The barrel joins the two end caps of a pneumatic cylinder and guides its piston. Datum: the bore axis and one end face.

- The caps' joint faces are 152 mm apart.
- The piston runs on an acetal wear band, and seals with polyurethane lips, in a 63 H8 bore at up to 1 m/s.
- A 62.9 mm spigot enters each end by 8 mm. Its O-ring, 64 mm across on the spigot before entry, sits 4 mm inside.
- Four M8 screws on a 56.5 mm square reach 15.5 mm into each end, with 5.9 kN of preload each.
- Air pressure is 12 bar, with brief peaks of 20 bar.
- Two magnetic switches, made for 5 mm T-slots, must fit on each of three sides.
- The outline may not stand outside the caps' 75 mm square.
- Ambient is -20 to +80 °C.
- 20,000 a year; other lengths will follow.

Screw positions, switch slots and bore all run lengthwise, so one extruded section of 6063-T6 can carry them and be sawn to any length. The ends are faced and tapped. The bore is honed and then anodised, to give the seals a hard, smooth surface.

The section is 74.4 mm square. Corner channels of 6.8 mm are tapped M8 for 18 mm at each end, deeper than the screws reach. About 4.4 mm of metal remains between thread and bore.

The T-slots have a 5.2 mm mouth and sit 15.2 mm either side of centre. Their floors leave the thinnest wall round the bore, about 2.3 mm. Mean hoop stress there is 2 × 31.5 / 2.27 = 28 MPa at 20 bar. Floor corners of 1.5 mm radius ease the added bending, which a pressure test must check.

Each bore mouth opens to 64.15 mm over 1 mm, so the 64 mm O-ring enters without being cut.

CAD program (build123d, mm):

```python
"""Barrel."""

import math
from build123d import *

BORE = 63
STROKE = 100
LENGTH = 121 + STROKE  # between the mounting faces
SCREW_SQUARE = 56.5
EDGE = 0.3  # broken edges
SEAL_LEAD = (1, math.tan(math.radians(30)))  # along and across: lead-in that a seal passes
CAP_L = 34.5
BARREL_L = LENGTH - 2 * CAP_L
BARREL_SIDE = 74.4
SLOT_AT, SLOT_MOUTH, SLOT_LIP = 15.2, 5.2, 2.8  # T-slot for standard drop-in cylinder switches, 5 wide
SLOT_W, SLOT_DEPTH, SLOT_FLOOR_R = 6.5, 6.1, 1.5
GROOVE_FROM, GROOVE_TO, GROOVE_WALL = 21, 26.2, 3
GROOVE_FLOOR, GROOVE_DEPTH = 2.4, 6
PROFILE_R = 0.3
CHANNEL_D, CHANNEL_THREAD_L = 6.8, 18
SCREW_D = 8


def half_section(points):
    """The outline (radius, z) of a round piece, to be revolved about Z; a third number rounds that corner."""
    with BuildSketch(Plane.XZ, mode=Mode.PRIVATE) as outline:
        Polygon(*[point[:2] for point in points], align=None)
        for r, z, blend in [point for point in points if len(point) > 2]:
            fillet(outline.vertices().sort_by_distance((r, z))[0], blend)
    return Plane.XZ * outline.sketch_local


CORNERS = [(sx * SCREW_SQUARE / 2, sy * SCREW_SQUARE / 2) for sx, sy in ((1, 1), (-1, 1), (-1, -1), (1, -1))]
SLOTTED_SIDES = (0, 180, 270)  # the underside is like the sides


def barrel_section():
    face = BARREL_SIDE / 2
    with BuildSketch(mode=Mode.PRIVATE) as slot:
        with Locations((face - SLOT_DEPTH, 0)):
            Rectangle(SLOT_DEPTH - SLOT_LIP, SLOT_W, align=(Align.MIN, Align.CENTER))
            fillet(slot.vertices().group_by(Axis.X)[0], SLOT_FLOOR_R)
        with Locations((face, 0)):
            Rectangle(SLOT_DEPTH, SLOT_MOUTH)
    with BuildSketch(mode=Mode.PRIVATE) as grooves:
        Polygon((face + 1, GROOVE_FROM), (face + 1, GROOVE_TO), (face - GROOVE_WALL, GROOVE_TO),
                (face - GROOVE_DEPTH, GROOVE_FROM + GROOVE_FLOOR), (face - GROOVE_DEPTH, GROOVE_FROM), align=None)
        mirror(about=Plane.XZ)
    with BuildSketch(mode=Mode.PRIVATE) as section:
        RectangleRounded(BARREL_SIDE, BARREL_SIDE, face - SCREW_SQUARE / 2)
        with PolarLocations(0, 4):
            add(grooves.sketch, mode=Mode.SUBTRACT)
        for angle in SLOTTED_SIDES:
            with Locations(Rot(0, 0, angle)), Locations((0, SLOT_AT), (0, -SLOT_AT)):
                add(slot.sketch, mode=Mode.SUBTRACT)
        fillet(sharp_corners(section.sketch_local), PROFILE_R)
    return section.sketch


def sharp_corners(sketch):
    """The vertices of a sketch at which its outline has a kink."""
    found = []
    for vertex in sketch.vertices():
        ways = [e.tangent_at(k) for e in sketch.edges() for k in (0, 1) if (e.position_at(k) - Vector(vertex)).length < 1e-5]
        if ways[0].cross(ways[1]).length > 0.05:
            found.append(vertex)
    return found


along, across = SEAL_LEAD
r = BORE / 2
with BuildPart() as barrel:
    extrude(barrel_section(), amount=BARREL_L)
    revolve(half_section([(0, 0), (r + across, 0), (r, along), (r, BARREL_L - along), (r + across, BARREL_L), (0, BARREL_L)]), Axis.Z, mode=Mode.SUBTRACT)
    for end in (Plane.XY.offset(BARREL_L), Plane.YX):
        with Locations(end), Locations(*CORNERS):
            Hole(CHANNEL_D / 2, BARREL_L)
            CounterSinkHole(SCREW_D / 2, SCREW_D / 2 + EDGE, CHANNEL_THREAD_L, 90)

result = barrel.part
```
